Two small contact pieces open and close the 24 V AC coil circuit of a contactor whenever someone moves its hand control to or from off. They carry 0.18 A steadily and may close on about 1.4 A. Both should be the same part, so we need 400,000 a year.

One sits on a springy bronze leaf, 3 mm wide and 0.4 thick, whose flat end is 4 mm long. The other sits on a brass strip, 5.2 mm wide. With the circuit open, the bare surfaces of leaf and strip are 2.5 mm apart where the pieces go, and at least 1 mm must remain between the contact faces. The leaf presses lightly, so the contact must stay clean and low in resistance over years in an indoor board.

Light pressure and a small current call for a contact that doesn't build up an insulating film. Silver with nickel keeps a low resistance and wears less than pure silver. Powder, pressed and sintered, gives the disc its shape with no waste of silver.

It is a plain disc, 2 mm across and 0.6 thick. On the 3 mm leaf this leaves 0.5 mm each side. Two discs take 1.2 of the 2.5 mm, so the open gap is 1.3 mm. A 0.15 mm chamfer round the contact face takes off the sharp edge, where the discs would otherwise catch if they meet slightly tilted. The back is flat, for welding to leaf or strip.

The part in CadQuery (millimetres):

```python
"""Coil tip."""

import cadquery as cq

TIP_D = 5
TIP_T = 1
COIL_TIP = (2, 0.6)


def make_contact_tip(d=TIP_D, t=TIP_T):
    return (
        cq.Workplane("YZ")
        .circle(d / 2)
        .extrude(t)
        .faces(">X")
        .edges()
        .chamfer(t / 4)
    )


result = make_contact_tip(*COIL_TIP)
```
